One M5 countersunk screw, 90 degrees with a 10 mm head, holds a lever down on its shaft. We need the piece between screw and lever, 1,000 a year.

It sits in a round recess in the lever's top, 17.3 mm across and 2.5 mm deep; take the floor as z = 0. In the middle of the floor is the shaft's hole, 12 mm round with flats 9 mm apart. The shaft ends at z = -0.3 mm and must not be touched, or the lever would be loose.

When a tote pulls, the screw's tension rises to 1.2 kN. The lever swings close to totes and people's hands, so nothing should catch. The piece is in full view, in a dry hall.

The washer has to spread the screw's force over the recess floor and leave a smooth top. I turn it from 303 stainless bar in one chucking, then tumble and passivate it, so it needs no coating that a key could scratch.

It is 17 mm across, 0.15 mm clear of the recess all round. The flat underside bridges the shaft's hole and bears on about 114 mm² of floor: 1.2 kN gives 10 MPa, low for an aluminium lever too. It stays 0.3 mm off the shaft's end, so all the clamping goes into the lever.

The rim is 2.5 mm high and ends flush with the lever. From there a 12 mm radius dome rises to 3.85 mm, with no step to catch on. That height takes the full 2.25 mm countersink, so the head lies level with the top, and leaves 1.6 mm of straight 5.5 mm hole beneath it.

The model, in CadQuery:

```python
"""Retaining washer."""

import cadquery as cq

HEIGHT = 91.85
EDGE = 0.3
M5_CLEAR = 5.5
LEVER_Z = 81
LEVER_T = 9.5
CAP_D = 17
CAP_TOP_D = 10.6
CAP_DOME_R = 12
LEVER_SCREW_HEAD_D = 10
CAP_SUNK = 2.5
CAP_Z = LEVER_Z + LEVER_T - CAP_SUNK
CAP_H = HEIGHT - CAP_Z

sink = (LEVER_SCREW_HEAD_D - M5_CLEAR) / 2
washer = (
    cq.Workplane("XZ")
    .moveTo(CAP_TOP_D / 2, CAP_H)
    .lineTo(LEVER_SCREW_HEAD_D / 2, CAP_H)
    .lineTo(M5_CLEAR / 2, CAP_H - sink)
    .lineTo(M5_CLEAR / 2, 0)
    .lineTo(CAP_D / 2 - EDGE, 0)
    .lineTo(CAP_D / 2, EDGE)
    .lineTo(CAP_D / 2, CAP_SUNK)
    .radiusArc((CAP_TOP_D / 2, CAP_H), -CAP_DOME_R)
    .close()
    .revolve(360, (0, 0, 0), (0, 1, 0))
)

result = washer
```
